- Joins a welding manipulator's column to the slewing ring on which it is turned by hand.
- Datum: the turning axis; angles count from the boom's direction.
- Above: a welded column, 350 mm square.
- Below: the ring's outer race, 662 mm across, with 20 M16 threads on a 626 mm circle from 0°. A pad 5.5 mm thick lies between; it is welded to this part and then faced flat within 0.1 mm. Three 10 mm dowels at 0°, 120° and 240° centre the race from outside with 0.05 mm of play.
- The inner race's 20 screws, with 24 mm heads on a 494 mm circle, must be reachable with the column in place.
- Three M20 clamp screws act on the seat below through 32 mm shoes, at 90°, 210° and 330°, outside the race.
- A cable bundle rises through a 100 mm opening on the axis.
- Loads: 16 kN m of tilt, 23 kN down.
- 40 a year.

A plain disc does all this. It is plasma-cut from 25 mm S235, which welds well to the column, and drilled only after welding, so that heat does not shift the holes.

The tilt puts 4 × 16 / (20 × 0.626) = 5.1 kN on the worst M16 screw, which is little. The seven screws beyond one side of the column bend the disc along that 350 mm side with 2.6 kN m. This makes 6 × 2.6 × 10⁶ / (350 × 25²) = 71 MPa, under a third of the yield of S235, but half the thickness would yield. The thickness also gives the M20 clamp threads ten turns.

- The clamp threads sit at a radius of 350 mm, so that their shoes pass the race with 3 mm to spare. A diameter of 750 mm leaves 15 mm of steel outside the threads.
- The dowel holes lie on a 672.1 mm circle and are reamed to 9.97 mm for a press fit.
- A single 40 mm hole at a radius of 247 mm gives a socket access to the inner screws. As the column turns, it comes over each in turn, so 20 holes are not needed.
- The 100 mm bore passes the cables.

The part in build123d (millimetres):

```python
"""Foot flange."""

import math
from build123d import *

CLEAR = {3: 3.4, 4: 4.5, 5: 5.5, 6: 6.6, 8: 9, 10: 11, 12: 13.5, 16: 17.5, 20: 22}  # ISO 273
DOWEL_FIT = 0.03
CABLE_WAY = 100
RING_D = 662
OUTER_CIRCLE = 626
INNER_CIRCLE = 494
RING_BOLTS = 20
RING_DOWEL = 10
RING_DOWEL_PLAY = 0.1
FOOT_D, FOOT_T = 750, 25
LOCK_R = 350
LOCK_ANGLES = (90, 210, 330)
ACCESS_D = 40


def circle_of(d, count):
    return [(d / 2 * math.cos(2 * math.pi * k / count), d / 2 * math.sin(2 * math.pi * k / count)) for k in range(count)]


def make_ring(d, bore, length):
    with BuildPart() as ring:
        with BuildSketch():
            Circle(d / 2)
            if bore:
                Circle(bore / 2, mode=Mode.SUBTRACT)
        extrude(amount=length)
    return ring.part


FOOT_DOWELS = circle_of(RING_D + RING_DOWEL + RING_DOWEL_PLAY, 3)

with BuildPart() as foot:
    add(make_ring(FOOT_D, CABLE_WAY, FOOT_T))
    with PolarLocations(OUTER_CIRCLE / 2, RING_BOLTS):
        Hole(CLEAR[16] / 2)
    with PolarLocations(LOCK_R, len(LOCK_ANGLES), LOCK_ANGLES[0]):
        Hole(20 / 2)
    with Locations((-INNER_CIRCLE / 2, 0)):  # as the column turns, a socket reaches each of the inner ring's screws through it
        Hole(ACCESS_D / 2)
    with Locations(*FOOT_DOWELS):
        Hole((RING_DOWEL - DOWEL_FIT) / 2)

result = foot.part
```
